A robot arm's vertical shaft runs in two ball nuts, one above the other. The upper nut's ring sits in the arm; the lower one has to hang under the arm's nose. Design the part that carries it, exactly in line with the upper.

Heights are from the arm's machined lower face, which is 119 mm across and sunk 1.5 mm into the arm's wider underside.
- Upper ring: a 90 mm pilot that reaches 21.5 mm below the face. Eight M6 screws on a 104 mm circle come down 17 mm past the face.
- Lower ring: its flange, 118 mm wide and 12 thick, seats 37.5 mm below the face. It has a 90 mm pilot, 15 long, pointing up, and eight M6 on a 104 mm circle.

The tool's side load tilts the lower ring with 475 N m. The part is in full view and gets handled. Volume: 300 a year.

The two nuts must share one axis, so a single 90 mm H7 bore takes both pilots. The upper ring's pilot centres the flange, and the lower ring's pilot follows in the same bore. The step that enters the arm's facing is 118 mm in 119 and locates nothing.

It is a round part with threads under load, so I turn it from C45 bar: 131 mm across and 49.5 high. The worst lower screw pulls with about 4 × 475 / (8 × 0.104) = 2.3 kN, easy for an M6 in steel.

A recess, 119 mm wide and 12 deep, takes the lower ring's flange flush and leaves a 6 mm rim round it.

Both screw circles are 104 mm. The threads from above are 19 mm deep and those from below 13, so in line their drill points would run into each other. Turning one circle by 22.5° against the other puts 14 mm of steel between them. Chrome plating suits a bare part that hands touch.

The model, in CadQuery:

```python
"""Nose flange. Its underside lies on z = 0, and its top, z = 49.5, bears on the arm's machined face.

OUTER_Z (the arm's underside), NOSE_Z and NOSE_TOP are heights from the floor that the robot stands on.
"""

import math
import cadquery as cq

UP, DOWN = (0, 0, 1), (0, 0, -1)
PITCH = {3: 0.5, 4: 0.7, 5: 0.8, 6: 1, 8: 1.25, 10: 1.5, 12: 1.75, 16: 2}
LEAD_IN = 0.6
DRILL_POINT = 140


def slope(degrees):
    return math.tan(math.radians(degrees))


OUTER_Z = 616
NOSE_D, NOSE_Z, NOSE_STEP_D, NOSE_STEP_H, NOSE_TOP = 131, 568, 118, 6.5, OUTER_Z + 1.5
SPLINE_RING_D = 90
SPLINE_FLANGE_D = 118
SPLINE_FLANGE_T = 12
SPLINE_PCD = 104
NOSE_H = NOSE_TOP - NOSE_Z
NOSE_OUTSIDE = [
    (NOSE_D - 2, 0),
    (NOSE_D, 1),
    (NOSE_D, NOSE_H - NOSE_STEP_H - 1),
    (NOSE_D - 2, NOSE_H - NOSE_STEP_H),
    (NOSE_STEP_D, NOSE_H - NOSE_STEP_H),
    (NOSE_STEP_D, NOSE_H),
]
NOSE_RECESS = [
    (SPLINE_FLANGE_D + 2, 0),
    (SPLINE_FLANGE_D + 1, 0.5),
    (SPLINE_FLANGE_D + 1, SPLINE_FLANGE_T),
    (SPLINE_RING_D + 1.2, SPLINE_FLANGE_T),
    (SPLINE_RING_D, SPLINE_FLANGE_T + LEAD_IN),
]
NOSE_BORE = [(SPLINE_RING_D + 1.2, NOSE_H), (SPLINE_RING_D, NOSE_H - LEAD_IN)]  # one H7 bore takes the pilots of both rings


def turned(rows):
    """A round piece, from rows of (diameter, z)."""
    points = [(d / 2, z) for d, z in rows]
    return cq.Workplane("XZ").polyline(points).close().revolve(360, (0, 0, 0), (0, 1, 0))


def taps(d, depth, z, way=DOWN, start=0):
    """Cutters for a circle of 8 blind tapped holes, which end in their pilot drill's point."""
    pilot = round(d - PITCH[d] + 0.01, 1)
    pilot_depth = depth + 2.5 * PITCH[d]
    cutter = turned([
        (0, 0.2),
        (d, 0.2),
        (d, -depth),
        (pilot, -depth),
        (pilot, -pilot_depth),
        (0, -pilot_depth - pilot / 2 / slope(DRILL_POINT / 2)),
    ]).val()
    mouths = cq.Plane(origin=(0, 0, z), xDir=(1, 0, 0), normal=(0, 0, -way[2]))
    return (
        cq.Workplane(mouths)
        .polarArray(SPLINE_PCD / 2, start, 360, 8)
        .eachpoint(lambda loc: cutter.moved(loc), useLocalCoordinates=True)
    )


flange = (
    turned(NOSE_OUTSIDE + NOSE_BORE + NOSE_RECESS[::-1])
    .cut(taps(6, 19, NOSE_H, start=22.5))
    .cut(taps(6, 13, SPLINE_FLANGE_T, UP))
)

result = flange
```
